Each end of a linear axis's top carriage needs a cover over the place where a steel strip, 68 wide, rises off the beam, and that cover also has to hold the rollers that press the strip back. From the beam's top and the carriage's end face, the strip leaves the carriage at height 5.5 and is down again 27.8 out; two rollers, 7 in diameter and 24 long, share a 3 mm pin, 60 long, at 20 out and 4.5 up. The carriage's end is 78 wide and 20 high with two M4 threads at height 15, 33 each side of the middle, and at the end of travel a wall comes within 45; 300 are needed a year, for use among chips.

For 300 a year I mill the cap from black acetal plate; a mould wouldn't pay. It is as wide as the carriage, 0.5 mm lower and 42 long, so 3 mm remain to the wall. It runs 1 mm above the beam, and its top slopes down to the nose.

Underneath, a tunnel 70 wide and 8.5 high clears the strip by 1 mm each side. A bay of the same height gives the rollers 0.5 mm above and in front.

The pin lies in a slot that is open downward. The taut strip pushes the rollers up and so keeps the pin on the slot's floor. The slot is 0.08 mm tight, enough to hold the pin while the cap is off, and no cross hole or clip is needed.

Two notches in the upper corners take the M4 screws from above, and a key reaches them from the end, over the nose. Their heads bear on 9 mm of acetal.

CAD program (build123d, mm):

```python
"""Top cap. Covers the rising strip and carries the rollers that lay it back."""

from dataclasses import dataclass
from math import radians, tan
from build123d import *

X = Vector(1, 0, 0)
CLEAR = {3: 3.4, 4: 4.5, 5: 5.5, 6: 6.6}
DRILL_POINT = 140
PAST = 10


@dataclass
class Holes:
    """A pattern of like holes. Counterbore, thread and reamed are (diameter, depth) from the mouth; point is the drill's angle."""
    name: str
    at: list
    into: Vector
    d: float
    depth: float
    counterbore: tuple = None
    thread: tuple = None
    reamed: tuple = None
    point: float = DRILL_POINT

    @property
    def tip(self):
        return self.depth + self.d / 2 * tan(radians(90 - self.point / 2))


def both(v):
    return (-v, v)


PLATE_T = 20
BAR_W = 12
ROLLER_D = 7
ROLLER_L = 24
PIN_D = 3
ROLLER_Z, ROLLER_ROOM = 4.5, 0.5
PIN_GRIP, LUG_LIFT, LUG_BACK, CAP_CORNER_R = 0.08, 3, 5, 1.6
CHANNEL_BESIDE = 1


@dataclass
class Slot:
    """A slot of the beam, with its strip and the sizes that lead the strip through its carriage."""
    width: float
    strip_w: float
    strip_past: tuple  # into the end plate, into the drive block
    hook: tuple  # diameter of the hook hole, and its distance from the strip's far end
    carriage_x: float
    lift: float
    rollers: int
    roller_x: float
    pin_l: float
    ramp: tuple  # width, z of its underside
    ramp_screw: tuple  # y, z


TOP = Slot(strip_w=68, strip_past=(PLATE_T - 1, BAR_W), carriage_x=-652,
           hook=(4, 4), width=53, lift=5.5, rollers=2, roller_x=20, pin_l=60, ramp=(50, -2), ramp_screw=(20, 1))
TABLE_W = 78
TABLE_GAP = 1
CAP_GAP = TABLE_GAP
CAP_L, CAP_H, CAP_FLAT, CAP_NOSE_H = 42, 19.5, 16, 12.5
CAP_STEP_X, CAP_STEP_Z = 35, 4.5
CAP_NOTCH_X, CAP_NOTCH_Y, CAP_NOTCH_Z = (9, 38), 27.5, 10.5
CAP_SCREW_Y, CAP_SCREW_Z = 33, 15


def outline(corners):
    """A sketch through corners (u, v) or (u, v, radius)."""
    with BuildSketch() as sketch:
        with BuildLine():
            Polyline(*[c[:2] for c in corners], close=True)
        make_face()
        for u, v, radius in (c for c in corners if len(c) > 2 and c[2]):
            fillet(sketch.vertices().sort_by_distance((u, v, 0))[0], radius)
    return sketch.sketch


def box_corners(u0, u1, v0, v1, radius=0):
    return [(u0, v0, radius), (u1, v0, radius), (u1, v1, radius), (u0, v1, radius)]


def prism(corners, plane, start, end, mode=Mode.ADD):
    """Extrudes an outline along a plane's normal."""
    extrude(plane.offset(start) * outline(corners), amount=abs(end - start), dir=plane.z_dir * (end - start), mode=mode)


def turned(profile):
    """A solid of revolution about z, through (radius, z)."""
    with BuildPart() as part:
        revolve(Plane.XZ * outline(profile), Axis.Z)
    return part.part


def toward(point, way):
    return Plane(point, z_dir=way).location


def drill(*patterns):
    for holes in patterns:
        profile, depth = [(0, 0)], 0
        for d, end in filter(None, (holes.counterbore, holes.thread, holes.reamed, (holes.d, holes.depth))):
            profile, depth = profile + [(d / 2, depth), (d / 2, end)], end
        tool = turned([*dict.fromkeys(profile), (0, holes.tip)])
        with Locations(*[toward(point, holes.into) for point in holes.at]):
            add(tool, mode=Mode.SUBTRACT)


def cap_pockets(slot):
    """The rooms under a cap, as (name, corners, height): strip tunnel, relief under the pin's lugs, roller bay."""
    half, lugs, bay = slot.strip_w / 2 + CHANNEL_BESIDE, slot.roller_x - LUG_BACK, ROLLER_D / 2 + ROLLER_ROOM
    front, roof = slot.roller_x + bay, max(slot.lift + 1, ROLLER_Z + bay)
    return [("strip tunnel", box_corners(-PAST / 2, lugs, *both(half), CAP_CORNER_R), roof),
            ("strip relief", box_corners(lugs - PAST / 2, slot.roller_x + PIN_D, *both(half), CAP_CORNER_R), LUG_LIFT),
            ("roller bay", box_corners(lugs - PAST / 2, front, *both(slot.rollers * ROLLER_L / 2 + ROLLER_ROOM), CAP_CORNER_R), roof)]


def hollow_cap(slot):
    """The taut strip holds the pin on the floor of its slot with about 20 N; the slot's grip only keeps it while the cap is off."""
    for _, corners, height in cap_pockets(slot):
        prism(corners, Plane.XY, 0, height, Mode.SUBTRACT)
    with BuildSketch() as pin_slot:
        with Locations((slot.roller_x, 0)):
            SlotCenterToCenter(slot.pin_l, PIN_D - PIN_GRIP, rotation=90)
    extrude(pin_slot.sketch, amount=ROLLER_Z + PIN_D / 2, mode=Mode.SUBTRACT)


CAP_HOLES = Holes("cap screws", [(0, y, CAP_SCREW_Z) for y in both(CAP_SCREW_Y)], X, CLEAR[4], CAP_NOTCH_X[0] + 1)
CAP_NOTCHES = [box_corners(*CAP_NOTCH_X, s * CAP_NOTCH_Y, s * (TABLE_W / 2 + PAST / 2), CAP_CORNER_R) for s in both(1)]

with BuildPart() as part:
    with BuildSketch(Plane.XZ):
        Polygon((0, CAP_GAP), (CAP_STEP_X, CAP_GAP), (CAP_STEP_X, CAP_STEP_Z), (CAP_L, CAP_STEP_Z), (CAP_L, CAP_NOSE_H),
                (CAP_FLAT, CAP_H), (0, CAP_H), align=None)
    extrude(amount=TABLE_W / 2, both=True)
    for notch in CAP_NOTCHES:
        prism(notch, Plane.XY, CAP_NOTCH_Z, CAP_H, Mode.SUBTRACT)
    hollow_cap(TOP)
    drill(CAP_HOLES)

result = part.part
```
